This block is the fixed half of a weighing head. A tool hangs from it on a load cell, while four guide rods keep the tool upright.

Datum: the hanger pin, 12 x 90 mm, which crosses the centre line from back to front. It holds a rod end 16 mm wide and 32 mm across, and must come out again for service. The rods are 20 mm, at ±30 and ±30 mm. Each runs in two ball bushes, 32 mm across and 45 mm long, as far apart as possible. A retainer plate and a cap close the top at +254 mm with four M8 screws, 40 mm from the centre. A second retainer goes underneath with two. The nut on the cell comes up to -34 mm. A control box hangs on the back, 50 mm behind the centre, on three M8 screws at +20, +70 and +130 mm.

Loads: 1.65 kN on the pin, 1.5 kN sideways on a bush. Make 20 a year.

If the bushes are out of line, the rods rub and the scale reads wrong. One piece therefore holds all eight. It is a length of 100 mm square aluminium bar, bored from both ends, with each set of four seats cut in one set-up.

It runs from -20 to +254 mm, 274 mm long. That leaves 11 mm above the cell's nut after a 3 mm retainer, and puts the bushes' middles 229 mm apart. Between the seats the rods pass through 24 mm bores. The seats leave 4 mm of wall to the outside.

A slot, 52 x 16.2 mm and 38 mm deep, takes the rod end from below. The pin's hole is reamed from the back, so the control box covers it. A 6 mm hole in front lets a drift push the pin out.

A 40 mm core, 150 mm deep from the top, saves mass and leaves 6 mm to the bush seats.

The back is plain above the control box. Nothing needs a groove there, and one 3 mm deep would thin the wall beside the rear top screw from 6 to 3 mm.

The part in CadQuery (millimetres):

```python
"""Head block. One piece holds all eight ball bushes in line.

z = 0 is its underside, 20 mm below the hanger pin; its back looks along -y.
"""

import cadquery as cq

CROSS = 80
CROSS_Z = 395
DECK_T = 10
MAST_H = 1750
FOOT_Z = CROSS_Z + CROSS / 2 + DECK_T
TOP_Z = FOOT_Z + MAST_H
WEIGH_T = 12
WEIGH_Z = TOP_Z + WEIGH_T
HEAD = 100
HEAD_CHAMFER = 4
HEAD_Z = 2410
WEIGH_RODS = [(x, y) for x in (-30, 30) for y in (-30, 30)]
WEIGH_ROD_L = 495
WEIGH_ROD_SEAT = 4
ROD_BORE = 24
BALL_BUSH_OD = 32
BALL_BUSH_L = 45
YOKE_SEAT = 10
YOKE_Z = WEIGH_Z - WEIGH_ROD_SEAT + WEIGH_ROD_L - YOKE_SEAT
RETAINER_T, CATCH_GAP = 3, 1  # set at the cell's rod ends; the yoke, which ties the rods' tops together, lands on the upper retainer if the cell breaks
HEAD_CAP_Z = YOKE_Z - CATCH_GAP
HEAD_L = HEAD_CAP_Z - RETAINER_T - HEAD_Z
HEAD_CORE, HEAD_CORE_L = 40, 150  # it lightens the block
HEAD_SCREWS = [(40, 0), (-40, 0), (0, 40), (0, -40)]
HANGER_PIN_L, DRIFT_HOLE = 90, 6  # the control box covers its hole, and it is driven out from the far side
CELL_PIN_D = 12
HANG_Z, EYE_ROOM = HEAD_Z + 20, 38
CLEVIS_SLOT = 16.2
BOX_SCREW_ZS = (2450, 2500, 2560)
PITCH = {3: 0.5, 4: 0.7, 5: 0.8, 6: 1, 8: 1.25, 10: 1.5, 12: 1.75, 16: 2, 20: 1.5}


def tapped(body, points, m, depth):
    """Blind threads, drilled three pitches deeper."""
    return (
        body.pushPoints(points)
        .hole(m, depth)
        .pushPoints(points)
        .hole(m - PITCH[m], depth + 3 * PITCH[m])
    )


back = -HEAD / 2
top_face = cq.Workplane("XY", origin=(0, 0, HEAD_L))
underside = cq.Workplane(cq.Plane(origin=(0, 0, 0), xDir=(1, 0, 0), normal=(0, 0, -1)))
back_face = cq.Workplane("XZ", origin=(0, back, 0))
front_face = cq.Workplane("ZX", origin=(0, -back, 0))

block = cq.Workplane("XY").rect(HEAD, HEAD).extrude(HEAD_L).edges("|Z").chamfer(HEAD_CHAMFER)

block = (
    block.copyWorkplane(top_face)
    .pushPoints(WEIGH_RODS)
    .hole(ROD_BORE, HEAD_L)
    .pushPoints(WEIGH_RODS)
    .cskHole(BALL_BUSH_OD, BALL_BUSH_OD + 2 * 0.5, 90, BALL_BUSH_L)
    .pushPoints([(0, 0)])
    .hole(HEAD_CORE, HEAD_CORE_L)
)
block = tapped(block, HEAD_SCREWS, 8, 17)

block = (
    block.copyWorkplane(underside)
    .pushPoints(WEIGH_RODS)
    .cskHole(BALL_BUSH_OD, BALL_BUSH_OD + 2 * 0.5, 90, BALL_BUSH_L)
)
block = tapped(block, HEAD_SCREWS[:2], 8, 15)
block = (
    block.pushPoints([(0, 0)])
    .slot2D(52, CLEVIS_SLOT)  # room for the upper rod end
    .cutBlind(-EYE_ROOM)
)

pin = [(0, HANG_Z - HEAD_Z)]
block = (
    block.copyWorkplane(back_face)
    .pushPoints(pin)
    .cskHole(CELL_PIN_D, CELL_PIN_D + 2 * 0.5, 90, HANGER_PIN_L + 1)
    .pushPoints(pin)
    .hole(CELL_PIN_D - 0.5, HANGER_PIN_L + 2)  # run-out for the reamer
)
block = tapped(block, [(0, z - HEAD_Z) for z in BOX_SCREW_ZS], 8, 16)

block = (
    block.copyWorkplane(front_face)
    .pushPoints([(HANG_Z - HEAD_Z, 0)])
    .hole(DRIFT_HOLE, HEAD - HANGER_PIN_L)
)

result = block
```
